- Hides the steel mounting ear at the right end of a 3U rack unit's front and continues the panel's surface.
- Datum: the rack screw's axis at the rack's face; x outward, z up, depth forward.
- Ear: a 1.5 mm plate on the rack's face, z ±60, x -6 to +6.4. Within z ±28 it reaches in to x -10.5 and bends backward. Within z ±3 it is cut away from x -10.5 to -6.5, where the screwdriver passes. It has two countersunk 2.4 mm holes at x 0, z ±40.
- The rack screw's head is 9 mm across up to 13.5 mm forward, then 6.4 mm up to 15.5 mm. A driver must reach it.
- The neighbouring panel piece ends at x -11.75, stands 16 mm forward and is 132.5 mm high. The whole panel ends at x +8.75.
- A 4.5 mm passage for a screwdriver runs backward at x -11.55, z 0, shared with that neighbour.
- A stick-on badge, 17 x 22 mm, sits near the top.
- Handled daily, indoors; 3,000 a year.

The cap is a shallow tray, open behind, so that the ear disappears inside it. PC-ABS V0 suits a visible, flame-retardant panel piece, and one injection moulding gives the surface and the fixings together. The front wall is 2.2 mm and the sides are 1.8 mm, with 1° of draft so that the tray leaves the mould forward.

It is 20.1 mm wide, which leaves 0.4 mm to the neighbour. Where the ear bends backward, the inner wall's rim is cut away over 58 mm.

Two cored bosses reach from the front wall to the ear's face at z ±40. Thread-forming 2.2 mm screws enter them from behind, so none shows. The 7 mm hole in front lets the screw's 6.4 mm end through and covers its 9 mm head.

The screwdriver's passage lies on the seam, so this part forms only its own side of the hole, with a slot through the wall behind it. The badge gets a flat pad, raised 0.5 mm.

The part in CadQuery (millimetres):

```python
"""Right ear cap.

The origin lies on the rack's face, at the unit's centre line and underside; forward is -y.
The rack screw's axis is at x = 232.55, z = 66.25."""

from math import radians, tan
import cadquery as cq

PANEL_W, HEIGHT, RACK_HOLES = 482.6, 132.5, 465.1  # rack 19, 3U
SIDE = 222
EAR_T = 1.5
MID = HEIGHT / 2
FRONT, WALL, DRAFT, SEAM = 16, 2.2, 1, 0.2
EAR_X = 221
RELEASE_D = 4.5


def about(middle, size):
    return middle - size / 2, middle + size / 2


CAP_SCREWS = [(RACK_HOLES / 2, MID + s * 40) for s in (-1, 1)]


def drafted(x, z, span, taper=DRAFT):
    """A rectangular block, extruded forwards from y = span[0] to span[1]; it narrows on the way by the taper."""
    return (
        cq.Workplane("XZ", origin=(sum(x) / 2, span[0], sum(z) / 2))
        .rect(x[1] - x[0], z[1] - z[0])
        .extrude(span[0] - span[1], taper=taper)
    )


def cone(place, d, span, taper):
    """A cone along y at an (x, z) place; it narrows from span[0] to span[1] by the taper."""
    length = abs(span[1] - span[0])
    way = cq.Vector(0, 1 if span[1] > span[0] else -1, 0)
    start = cq.Vector(place[0], span[0], place[1])
    return cq.Workplane(obj=cq.Solid.makeCone(d / 2, d / 2 - length * tan(radians(taper)), length, start, way))


def bosses(body, places, screw, span, floor=0.5):
    """Drafted bosses for thread-forming screws, from a wall at span[0], cored down to it."""
    for place in places:
        body = body.union(cone(place, 2 * screw + 0.035 * abs(span[1] - span[0]), span, DRAFT))
        body = body.cut(cone(place, round(0.83 * screw, 1), (span[1], span[0] + floor), 0.5))
    return body


def shell(x, wall=WALL):
    """A strip of the front: a drafted tray of the panel's height, open behind."""
    tray = drafted(x, (0, HEIGHT), (0, -FRONT)).faces("<Y").edges().fillet(0.8)
    return tray.cut(drafted((x[0] + wall, x[1] - wall), (wall, HEIGHT - wall), (0, WALL - FRONT)))


def release_hole(body):
    hole = cq.Workplane("XZ", origin=(EAR_X, WALL - FRONT, MID)).circle(RELEASE_D / 2).extrude(WALL)
    pocket = drafted(about(EAR_X, 7), about(MID, RELEASE_D + 0.6), (0, WALL - FRONT))
    return body.cut(hole).cut(pocket)


def ear_cap():
    cap = shell((EAR_X + SEAM, PANEL_W / 2), 1.8)
    cap = cap.cut(drafted((EAR_X, SIDE + 4), about(MID, 58), (0, -EAR_T - 0.1), taper=0))
    for dz in (-50, 0, 50):
        cap = cap.cut(drafted(about(PANEL_W / 2, 5), about(MID + dz, 14), (0, -2.5), taper=0))
    cap = cap.cut(cq.Workplane("XZ", origin=(RACK_HOLES / 2, -FRONT, MID)).circle(7 / 2).extrude(3, both=True))
    cap = bosses(cap, CAP_SCREWS, 2.2, (WALL - FRONT, -EAR_T))
    return release_hole(cap)


result = ear_cap().union(
    drafted((EAR_X + 1.4, PANEL_W / 2 - 1.2), (106, 128.5), (-FRONT, -FRONT - 0.5), taper=10)  # badge seat
)
```
